Bearings and gears hang between the two towers of an induction heater. The floor under them and the inner wall of the left tower are to be closed off; the right inner wall is a separate flat plate, 1.5 mm thick. Sizes count from the middle between the towers and from the floor's top.

- The clear space is 55.5 mm to each side. A 250 mm gear hangs as low as 15 mm above the floor.
- The tower caps have their undersides 133.5 mm up.
- Front and back plates stand 90 mm apart inside. The front one is welded on; a 2 mm gap must insulate the back one, or the shell becomes a shorted turn round the core. Once the shell is coated, a 1.5 mm laminate strip and silicone fill the gap and keep oil from the mains parts below.
- The poles' 50 Hz stray field must not be drawn in.
- Work at up to 200 °C drips oil.
- 500 a year. The shop's brake can't fold the second side of a U that is deeper than it is wide.

Floor and both walls in one piece would make a U 111 mm wide and 133.5 mm deep, which the brake can't fold. I fold only the left wall up, so the part is an L with one straight bend, and the right wall is welded on later. One of the two lower corners, where oil collects, thus has no weld.

The floor is 114 mm wide: the 111 mm space plus 1.5 mm under each wall. The right wall can stand on its edge, which sets the wall's height for welding. The left wall ends 133.5 mm above the floor, directly under its cap.

From front to back the part measures 88 mm in a 90 mm space. It meets the front plate and leaves the 2 mm break at the back over its whole edge, floor and wall alike.

The sheet is 1.5 mm stainless 304, laser cut. Mild steel beside the poles would take flux from the work and grow hot. The floor has no holes, since oil would run through them.

CAD program (OpenSCAD, mm):

```openscad
// Saddle. Floor between the towers with the left inner wall; a U this deep would strike the brake's punch.

$fn = 96;

LENGTH = 366;
DECK_H = 115;
TOWER_Y = 273;
TOWER_H = 250;
WORK_W = 110;
TOWER_GAP = WORK_W + 1; // still clear after welding and coating
SHEET = 1.5; // hood and towers
BEND_R = 1.5;
BACK_Y = LENGTH - SHEET; // inner face of the back plate
COVER_Y = TOWER_Y + SHEET; // inner face of the front plate
COVER_L = BACK_Y - COVER_Y;
BREAK = 2; // slit and insulated seam that keep the towers from being shorted turns

side = TOWER_GAP / 2 + SHEET;
top = TOWER_H - DECK_H - SHEET;

// Quarter arc of radius r about c, from angle a to angle b.
function arc(c, r, a, b, n = $fn / 4) =
    [for (i = [0:n]) let (w = a + (b - a) * i / n) c + r * [cos(w), sin(w)]];

// Section of bent sheet: the wall on the left, the floor below.
module folded(t, r = BEND_R) {
    bend = [-side + t + r, r];
    polygon(concat(
        [[-side, top]],
        arc(bend, r + t, 180, 270),
        [[side, -t], [side, 0]],
        arc(bend, r, 270, 180),
        [[-side + t, top]]
    ));
}

translate([0, COVER_L - BREAK, 0])
    rotate([90, 0, 0])
        linear_extrude(COVER_L - BREAK)
            folded(SHEET);
```
